- Throws the shadow on a small horizontal sundial for latitude 51° north, and folds sideways (east) flat on it.
- Datum: folding axis, 4 mm above the plate; y north from the plate's centre.
- Two ball posts, 6 mm across, at y = 17.5 and -20, each with a 2.05 mm eye. The south ball has a flat at y = -17.5. A screw in the north ball ends at y = 17.1 and pushes south with about 60 N.
- Hour lines: they meet the noon line at y = -19 on the plate, start from two points 2.28 mm apart, and are engraved from radius 25.4 outward.
- Plate: 1.52 mm thick. A bridge crosses under the axis from y = -8.7 to -4.2; south of it is open window, with a stop face 1.14 mm east of centre from y = -11.6.
- Must stand upright against that stop.
- Outdoors, fingered often. 2,000 a year.

The shadow edge must point at the pole, so it rises at 51° from y = -19. The thickness has to match the 2.28 mm between the two sets of lines, so I laser-cut it from brass sheet of that gauge, C260. The strip behind the edge is 2.4 mm wide, about the sheet's thickness, and the middle is pierced with a scroll.

A pin at each end is milled round to 1.95 mm. The screw pushes on the north pin and clamps the south shoulder on the ball's flat, so friction holds any angle.

For the upright stop, a finger reaches 1.3 mm below the plate's top and meets the stop face. Beside it the heel passes over the bridge. Its corner is rounded to 3.8 mm from the axis, 0.2 mm clear of the plate as it folds.

The tip is 32.5 mm above the plate. At midsummer noon the shadow then ends at 24.3 mm, 1.1 mm short of the lines, which I accept.

CAD program (CadQuery, mm):

```python
"""Gnomon."""

from math import radians, sin, tan
import cadquery as cq

POSTS = (17.5, -20)
LATITUDE, FOOT_Y = 51, -19
GNOMON_T, GNOMON_H, STYLE_W, BAR = 2.28, 28.5, 2.4, (-2, 1.3)
HEEL_Y = (-9.5, -3.9)
HEEL_R = 3.8
FINGER_W = 2
FINGER_H = 1.5
AXIS_H = 4
BALL_R = 3
PIN_D = 1.95
PIN_L = 2.5
SHOULDER = 2.9
THRUST_FACE = 2.5
SHOULDERS = POSTS[0] - SHOULDER, POSTS[1] + THRUST_FACE
SIDE = "YZ"


def gnomon_outline(stock=0.0):
    """Seen from the east: x runs north, y up; the pins are still square, and stock is left under the heel."""
    north, south = SHOULDERS
    slope, low, high, pin = tan(radians(LATITUDE)), *BAR, GNOMON_T / 2
    edge = lambda z: (FOOT_Y + (z + AXIS_H) / slope, z)
    under = lambda z: (edge(z)[0] + STYLE_W / sin(radians(LATITUDE)), z)
    heel = -HEEL_R
    return (
        cq.Workplane(SIDE)
        .polyline([
            (6.3, high), (north, high), (north, pin), (north + PIN_L, pin),
            (north + PIN_L, -pin), (north, -pin), (north, low), (HEEL_Y[1], low),
            (HEEL_Y[1], heel - stock), (HEEL_Y[0], heel - stock),
            (HEEL_Y[0], heel - FINGER_H), (HEEL_Y[0] - FINGER_W, heel - FINGER_H),
            (HEEL_Y[0] - FINGER_W, low), (south + 3, low), (south, -pin),
            (south - PIN_L, -pin), (south - PIN_L, pin), edge(pin), edge(GNOMON_H),
            (edge(GNOMON_H)[0], GNOMON_H - 3), under(19.4), (5.2, 18.2), (2.9, 13.8), (3.3, 12.8),
        ])
        .spline([(5.8, 10.9), (7.8, 8), (7.9, 4.6), (6.3, high)], includeCurrent=True)
        .close()
        .polyline([(0, high), under(high), under(15), (-0.4, 12.9)])
        .spline([(2.3, 10.5), (4.8, 8.3), (5.3, 5.5), (3.6, 2.6), (0, high)], includeCurrent=True)
        .close()
    )


gnomon = gnomon_outline().extrude(GNOMON_T / 2, both=True)
for y, out in zip(SHOULDERS, (1, -1)):
    gnomon = gnomon.cut(
        cq.Workplane("XZ", origin=(0, y, 0))
        .circle(BALL_R)
        .circle(PIN_D / 2)
        .extrude(-out * PIN_L)
    )

# The heel is round where it folds past the lid's bridge; upright, its finger meets the bridge's nib.
heel_round = cq.Workplane("XZ").circle(HEEL_R).extrude(-HEEL_Y[0])
heel_corner = (
    cq.Workplane("XZ")
    .moveTo(GNOMON_T / 2, -AXIS_H)
    .rect(GNOMON_T, 2 * AXIS_H)
    .extrude(-HEEL_Y[0])
    .cut(heel_round)
)

result = gnomon.cut(heel_corner)
```
